- Front cover of a busway switch box. It swings down for fuse changes and carries the handle mechanism.
- Datum: the case's foot and mid-plane, seen from the front. The case is 184 mm wide and 305 high, with flat front edges.
- Hinges: 4 mm pins, 4.1 below the foot and 3.8 in front of the edges, in 18 mm gaps centred 66 each side.
- Mechanism: 20 mm bush on mid-plane, 244 up; 8 mm post 72.1 left, 193.5 up. A separate plate carries the spring force between them.
- Closing screw: M5, 27 left, 290 up.
- The shut cover holds back a latch 85.6 right, 259 up.
- The latch's pivot ends in a rivet head on the outside of the case's right wall: 9 mm across, 1.5 high, centred 19.4 behind the front edges and 226.8 up.
- Load: 250 N straight out on the handle, up to 316 above the foot.
- It must bar a 1 mm wire and be earthed through hinges and screw.
- The unit is carried up a ladder, so weight counts. 2,000 a year.

With the spring force carried elsewhere, the cover is mainly an enclosure, and 1.5 mm DC01 will do. Its developed area is about 0.07 m², so 2 mm sheet would add 0.07 x 0.5 x 7.85 = 0.27 kg. It is laser-cut, bent and powder-coated; 2,000 a year doesn't justify press tools for a panel this size.

Rims on the top and both sides overlap the case by 13.5 mm with 1.5 mm clearance, so a wire finds no straight way in. The foot has no rim, because one would swing up into the bottom wall as the cover opens.

The latch's rivet head limits the rims: it starts 14.9 mm behind the front edges and fills the whole 1.5 mm of clearance. A right rim 2 mm longer would run 0.6 mm over it, and paint or the hinges' 0.4 mm of side play would make it catch. This one stops 1.4 short of the head.

Two knuckles, 17.2 mm wide, are rolled from the cover's own edge round the pins, which saves separate hinge leaves on this side. Their bores and the land under the screw stay unpainted for earthing.

The bush gets a 20.3 mm hole, the post 8.2 and the screw 7. A 250 N pull on the handle loads that screw with 250 x 320/294 = 272 N, so one M5 is enough. The face is flat where it meets the latch.

The model, in build123d:

```python
"""Cover. z = 0 is 13 below the case's foot and y = 0 is at its front edges.
Seen from the front, x runs to the left; y points at the viewer, away from the busway's duct behind the case."""

from build123d import *

T = 1.5
LENGTH = 305
LIP = 13
DEPTH = 165  # duct face to cover
WALL_X = 90.5  # inside of the side walls
TOP = LIP + LENGTH
RIM, CURL = 15, 285  # the right rim stops 1.4 short of the latch's rivet head
HINGE_X = 66
KNUCKLE_W = 18
HINGE_T = 2
HINGE_PIN = 4
HINGE_BORE = 4.2
HINGE_Y, HINGE_Z = DEPTH + T + HINGE_PIN / 2 + 0.3, LIP - HINGE_T - HINGE_BORE / 2
BRACKET_HOLE = 13.5
BRACKET_X = 27
CATCH_Z = TOP - T - BRACKET_HOLE
HUB_Z = 257
BUSH_D = 20
POST_R = 88
DEAD_CENTRE = -35
POST_SPIGOT = 8
HANGING = (Align.CENTER, Align.CENTER, Align.MAX)


def polar(r, angle):
    return Vector(r, 0).rotate(Axis.Z, angle)


def to_duct(x, y, z, turn=0):
    """A place whose z points at the duct."""
    return Pos(x, y, z) * Rot(90, 0, 0) * Rot(0, 0, turn)


def bent(points, t, r=None):
    """Section of sheet along a centre line; r lists the inside radii if they aren't t."""
    with BuildSketch() as section:
        with BuildLine():
            FilletPolyline(*points, radius=[each + t / 2 for each in r] if r else 1.5 * t)
        trace(line_width=t)
    return section.sketch


def both_sides(half):
    """The points of a right half, followed by their mirror images."""
    return [*half, *[(-x, y) for x, y in reversed(half)]]


def curl(r, t, start, sweep):
    """An arc of a ring about the origin: a hinge knuckle."""
    with BuildSketch() as section:
        with BuildLine():
            CenterArc((0, 0), r + t / 2, start, sweep)
        trace(line_width=t)
    return section.sketch


POST = polar(POST_R, DEAD_CENTRE)

edge, rim, foot = WALL_X + T, T - RIM, LIP + 0.6
with BuildPart() as cover:
    with BuildSketch(Plane.XY.offset(foot)):
        add(bent(both_sides([(edge + 1.5 * T, rim), (edge + 1.5 * T, T / 2)]), T))
    extrude(amount=TOP - foot)
    with BuildSketch(Plane.YZ):
        add(bent([(T / 2, foot), (T / 2, TOP + 1.5 * T), (rim, TOP + 1.5 * T)], T))
    extrude(amount=edge, both=True)
    for x in (-HINGE_X, HINGE_X):  # knuckles
        with Locations((x, T / 2, foot)):
            Box(KNUCKLE_W - 0.8, T, foot - HINGE_Z, align=HANGING)
        with BuildSketch(Plane.YZ.offset(x)):
            with Locations((HINGE_Y - DEPTH, HINGE_Z)):
                add(curl(HINGE_Y - DEPTH - T, T, 180, CURL))
        extrude(amount=KNUCKLE_W / 2 - 0.4, both=True)
    for x, z, d in ((0, HUB_Z, BUSH_D + 0.3), (POST.X, HUB_Z + POST.Y, POST_SPIGOT + 0.2), (BRACKET_X, CATCH_Z, 7)):
        with Locations(to_duct(x, 0, z)):
            Hole(d / 2)

result = cover.part
```
